In each pole of a 12 kV vacuum circuit breaker, this part carries the fixed contact inside the vacuum chamber and leads its current out to an aluminium terminal: 630 A steadily and 25 kA for 4 s, while the closed contacts press with 2,400 N. Measured from the outer face of the chamber's end cap (stainless, 1 mm thick, with a 30 mm hole), the back of the copper contact cup lies 42 mm inside, and the terminal's flat seat, 25.1 mm across, lies 51 mm outside. The cup's floor is 5 mm thick with a 16 mm hole and has a 25 mm support ring on its far side; an M12 screw through the terminal reaches 22 mm past the seat and is tightened to 35 N·m; the chamber is sealed for life, resin is cast round everything outside the cap, and 4,500 are needed a year.

The stem must conduct, seal the chamber and carry the contact. I turn it from oxygen-free copper, because oxide in ordinary copper would give off gas into the vacuum.

The shank is 25 mm thick. Beside the thread 378 mm² remain, so 25 kA makes 66 A/mm² and warms it by about 66² × 4 s × 0.006 = 105 K.

A collar of 40 × 4 mm gives the braze a land 5 mm wide round the cap's hole, and a 29.9 mm seat centres it. Its outer edge and root have 2 mm radii, since a sharp live edge would strain the resin electrically.

At the inner end a 15.9 mm spigot fills the cup's floor. The 25 mm shoulder behind it stands opposite the support ring, so the contact force doesn't bend the floor.

Brazing leaves copper soft, so the M12 thread is 26 mm deep: 35 N·m pulls with about 14.6 kN, or 18 MPa over π × 12 × 22 mm. The outer end is silvered after brazing.

CAD program (FreeCAD, mm):

```python
"""Fixed stem. z counts up from the floor under the breaker: the outer face of the end cap lies at z = 489 (BOTTLE_TOP), the contact below it and the terminal above."""

import math
import FreeCAD as App
import Part
from FreeCAD import Vector

DOWN = Vector(0, 0, -1)
STEM_THREAD = 26
CERAMIC_LOW = 345
CERAMIC_H = 135
END_CAP_H = 9
END_CAP_HOLE = 30
BOTTLE_TOP = CERAMIC_LOW + CERAMIC_H + END_CAP_H
FIXED_FACE_Z = 425
CONTACT_T = 4
CUP_H = 18
STEM_D = 25
CUP_FLOOR = 5
STEM_SPIGOT_D = 16
STEM_SEAT_Z = 540
FIXED_COLLAR_D = 40
FIXED_COLLAR_T = 4
COARSE_PITCH = {3: 0.5, 4: 0.7, 5: 0.8, 6: 1, 8: 1.25, 10: 1.5, 12: 1.75, 16: 2}


def half_section(points):
    """The straight edges through (radius, z) points of a round piece."""
    corners = [Vector(u, 0, v) for u, v in points]
    return [Part.makeLine(a, b) for a, b in zip(corners, corners[1:])]


def tapped(shape, d, depth, way, place):
    """A blind thread in the shape; the core hole runs three pitches further."""
    core = round(d - COARSE_PITCH[d], 1)
    shape = shape.cut(Part.makeCylinder(d / 2, depth, place, way))
    return shape.cut(Part.makeCylinder(core / 2, depth + 3 * COARSE_PITCH[d], place, way))


def fixed_collar():
    """The fixed stem from the end cap up to the terminal."""
    r, top = FIXED_COLLAR_D / 2, BOTTLE_TOP + FIXED_COLLAR_T
    neck, rounding = STEM_D / 2, 2
    mid = rounding * (1 - math.sqrt(0.5))
    rim = Part.Arc(
        Vector(r, 0, top - rounding),
        Vector(r - mid, 0, top - mid),
        Vector(r - rounding, 0, top),
    ).toShape()
    root = Part.Arc(
        Vector(neck + rounding, 0, top),
        Vector(neck + mid, 0, top + mid),
        Vector(neck, 0, top + rounding),
    ).toShape()
    return [
        *half_section([(r, BOTTLE_TOP), (r, top - rounding)]),
        rim,
        *half_section([(r - rounding, top), (neck + rounding, top)]),
        root,
        *half_section([(neck, top + rounding), (neck, STEM_SEAT_Z)]),
    ]


def make_fixed_stem():
    low, r = FIXED_FACE_Z + CONTACT_T + CUP_H, STEM_D / 2
    seat, spigot = END_CAP_HOLE / 2 - 0.05, STEM_SPIGOT_D / 2 - 0.05
    foot = [(0, low - CUP_FLOOR), (spigot - 0.5, low - CUP_FLOOR), (spigot, low - CUP_FLOOR + 0.5), (spigot, low), (r, low)]
    collar = [(r, BOTTLE_TOP - 6), (seat, BOTTLE_TOP - 3), (seat, BOTTLE_TOP), (FIXED_COLLAR_D / 2, BOTTLE_TOP)]
    edges = half_section(foot + collar) + fixed_collar()
    edges += half_section([(r, STEM_SEAT_Z), (0, STEM_SEAT_Z), foot[0]])
    stem = Part.Face(Part.Wire(edges)).revolve(Vector(0, 0, 0), Vector(0, 0, 1), 360)
    return tapped(stem, 12, STEM_THREAD, DOWN, Vector(0, 0, STEM_SEAT_Z))


result = make_fixed_stem()
Part.show(result)
```
